Under the tail of a floor robot hangs a removable water tank that carries the mop cloth; 60,000 a year, at least 0.2 litre. Datum: robot's centre on the floor, z up, y forward. Its bay spans x ±140 behind y -44.6, inside a 161.5 mm radius. A flat lid is welded on at z 19.8. The 4 mm cloth lies below z 4 on seven pairs of hook-and-loop tape, 80 by 10 mm and 1 mm thick together, and its front must ride over 8 mm sills. Six umbrella valves, 7 mm wide with 1.5 mm stems made for a 1.6 mm web, sit 42 mm apart at y -69. A roller, 8 mm across and 5.6 mm wide, turns on a 2 mm pin at y -154.3, z 5.2, and may take 30 N. Air pressure inside reaches 4 kPa. Two detents in the lid let go at about 30 N, pulled by hand.

The height is fixed, so the tank fills the plan: 278 mm wide, 159.5 mm in radius, with 2.5 mm ABS walls, which holds about 0.26 litre. ABS welds well to a lid of the same plastic. The front of the floor climbs at 30 degrees, and the cloth with it, its lower edge to 7.4 mm, so low sills lift it instead of peeling it; 8 mm is to be tested. Tapes lie in pockets 1 mm deep, so the floor backs the cloth evenly. Each valve has a recess for its umbrella, a 1.6 mm web, and a 1 mm drip hole that the umbrella covers from below. Two bays in the flank, 40 mm wide and 18 mm deep, leave ledges for the fingers; a tape pocket thins part of each to 1.5 mm, so 15 N gives at most 15 × 18 / 15 = 18 MPa. A notch at the tail holds the roller's fork. Baffle walls as high as the tank break the slosh when the robot turns.

The part in CadQuery (millimetres):

```python
"""Tank."""

from math import cos, radians, sin

import cadquery as cq

SIDES = (-1, 1)
WALL = 2.5
DRAFT, DEEP_DRAFT = 1.0, 0.6
COVE = 1.25
RIB_COVE = 0.6
PIN_PRESS = 0.02
SLIP = 0.1  # by which the hole for a valve's stem is narrower than the stem
RAMP = 30  # of the faces that ride over a sill
PIN_D = 2
TAIL_Y, TAIL_D, TAIL_W, TAIL_LIFT = -154.3, 8, 5.6, 1.2  # it runs on sills and when the mop is off, and else leaves the load to the mop
TAIL_Z = TAIL_D / 2 + TAIL_LIFT
TANK_X, TANK_Y, TANK_R, TANK_BEVEL_R, TANK_Z, TANK_SEAM = 139, -46.2, 159.5, 153.5, 4, 19.8
KNEE_Y, KNEE_R = -62, 4  # ahead of it the tank's floor and the mop rise as a ramp
GRIP_ANGLE, GRIP_W, GRIP_DEPTH, GRIP_DRAFT = -63, 40, 18, 3  # finger ledges
DRIPS = 6
DRIP_PITCH = 42
DRIP_Y = -69
VALVE_D = 7
DRIP_SEAT = 5.6
DRIP_WEB = 1.6
DRIP_STEM = 1.5
DRIP_HOLE = 2.2
MOP_NOTCH = (14, -145, 30)
TAPE, TAPE_T, TAPE_AT, FRONT_TAPE_X = (80, 10), 0.5, [(82, -84), (43, -120)], (-88, 0, 88)


def polar(r, angle, centre=(0, 0)):
    return centre[0] + r * cos(radians(angle)), centre[1] + r * sin(radians(angle))


def pairs(*points):
    """Each point, and its image on the left side."""
    return [(side * p[0], *p[1:]) for p in points for side in SIDES]


def prism(x0, x1, y0, y1, r, z0, z1, angle=DRAFT):
    """A rounded rectangle extruded from z0, where it has its size, to z1; it narrows by the draft angle."""
    outline = cq.Sketch().rect(x1 - x0, y1 - y0).vertices().fillet(r)
    plane = cq.Plane(
        origin=((x0 + x1) / 2, (y0 + y1) / 2, z0),
        xDir=(1, 0, 0),
        normal=(0, 0, 1 if z1 > z0 else -1),
    )
    return cq.Workplane(plane).placeSketch(outline).extrude(abs(z1 - z0), taper=angle)


def discs(d, z0, z1, centres, angle=0):
    return cq.Workplane(origin=(0, 0, z0)).pushPoints(centres).circle(d / 2).extrude(z1 - z0, taper=angle)


def creases(part):
    """The edges of a part's sharp inside corners."""
    solid, edges = part.solids().val(), []
    for edge in part.edges().vals():
        faces = edge.ancestors(solid, "Face").Faces()
        if len(faces) != 2:
            continue
        middle = edge.positionAt(0.5)
        a, b = (face.normalAt(middle) for face in faces)
        # beside an inside corner there is material, beside an outside one there is none
        if a.cross(b).Length > 0.6 and solid.isInside(middle + (a - b) * 0.05):
            edges.append(edge)
    return edges


DRIPS_AT = [((k - (DRIPS - 1) / 2) * DRIP_PITCH, DRIP_Y) for k in range(DRIPS)]
FRONT_TAPE_Y = KNEE_Y + KNEE_R * sin(radians(RAMP)) + (TAPE[1] / 2 + 0.2) * cos(radians(RAMP))
TAPE_PLACES = [(x, FRONT_TAPE_Y) for x in FRONT_TAPE_X] + pairs(*TAPE_AT)
BAFFLES = pairs((32, -104, 56), (82, -88, 36))  # x, y, length


def tank_form(inset):
    z, r, knee = TANK_Z + inset, KNEE_R - inset, (KNEE_Y, TANK_Z + KNEE_R)
    body = (
        cq.Workplane("XZ")
        .polyline([
            (0, z),
            (TANK_BEVEL_R - inset / 2, z),
            (TANK_R - 0.2 - inset, TANK_Z + 6 + inset / 2),
            (TANK_R - inset, TANK_SEAM),
            (0, TANK_SEAM),
        ])
        .close()
        .revolve(360, (0, 0, 0), (0, 1, 0))
        .rotate((0, 0, 0), (0, 0, 1), -90)
    )
    foot = polar(r, RAMP - 90, knee)
    flank = (
        cq.Workplane("YZ", origin=(-175, 0, 0))
        .moveTo(-175, z)
        .lineTo(KNEE_Y, z)
        .threePointArc(polar(r, RAMP / 2 - 90, knee), foot)
        .lineTo(*polar(40, RAMP, foot))
        .lineTo(-175, 40)
        .close()
        .extrude(350)
    )
    sides = prism(-TANK_X + inset, TANK_X - inset, -175, TANK_Y - inset, 6 - inset, TANK_SEAM, 0)
    return body.intersect(sides).intersect(flank)


def tank_grips(more, z1, angle):
    """Bays in the tank's flank; fingers pull on their floors."""
    return (
        prism(
            TANK_R - GRIP_DEPTH - more, 1.5 * TANK_R, -GRIP_W / 2 - more, GRIP_W / 2 + more, 4 + more,
            TANK_SEAM, z1, angle,
        )
        .rotate((0, 0, 0), (0, 0, 1), GRIP_ANGLE)
        .mirror("YZ", union=True)
    )


def tank_notch(more, z1):
    return prism(-26 - more, 26 + more, -175 - more, MOP_NOTCH[1] + 2 + more, 3 + more, TANK_Z, z1, 5)


def make_tank():
    roof, web = TAIL_Z + TAIL_D / 2 + 0.6, DRIP_SEAT + DRIP_WEB
    cavity = (
        tank_form(WALL)
        .cut(tank_notch(WALL, roof + WALL))
        .cut(tank_grips(WALL, TANK_Z, -DEEP_DRAFT))
    )
    tank = (
        tank_form(0)
        .cut(cavity)
        .cut(tank_notch(0, roof))
        .cut(tank_grips(0, TANK_Z + WALL, GRIP_DRAFT))
    )
    tank = tank.newObject(creases(tank)).fillet(COVE)

    x, y = TAIL_W / 2 + 2.3, TAIL_Y + 2.6
    lugs = prism(x - 3.7 / 2, x + 3.7 / 2, y - 11 / 2, y + 11 / 2, 1.2, roof + 0.5, TAIL_Z - 2.4)
    pin = cq.Workplane("YZ", origin=(-8, TAIL_Y, TAIL_Z)).circle((PIN_D - PIN_PRESS) / 2).extrude(16)
    tank = tank.union(lugs.mirror("YZ", union=True)).cut(pin)

    # baffles
    for x, y, length in BAFFLES:
        tank = tank.union(
            cq.Workplane(origin=(x, y, TANK_Z + 1))
            .rect(1.5, length)
            .extrude(TANK_SEAM - TANK_Z - 1, taper=DEEP_DRAFT)
        )
    floor, feet = TANK_Z + WALL, []
    for x, y, length in BAFFLES:
        around = cq.selectors.BoxSelector(
            (x - 1, y - length / 2 - 1, floor - 0.1),
            (x + 1, y + length / 2 + 1, floor + 0.1),
            boundingbox=True,
        )
        feet += tank.edges(around).vals()
    tank = tank.newObject(feet).fillet(RIB_COVE)

    tapes = (
        cq.Workplane()
        .pushPoints(TAPE_PLACES)
        .rect(TAPE[0] + 1.6, TAPE[1] + 1.6)
        .extrude(TANK_SEAM - 4)
        .cut(tank_form(2 * TAPE_T))
    )
    tank = tank.cut(tapes)

    # Seats of the drip valves
    return (
        tank.union(discs(VALVE_D + 5.2, TANK_Z + 1, web, DRIPS_AT, DRAFT))
        .cut(discs(VALVE_D + 2, TANK_Z, DRIP_SEAT, DRIPS_AT, DRAFT))
        .cut(discs(DRIP_STEM - SLIP, DRIP_SEAT, web, DRIPS_AT))
        .cut(discs(1, DRIP_SEAT, web, [(x + DRIP_HOLE, y) for x, y in DRIPS_AT]))
    )


result = make_tank()
```
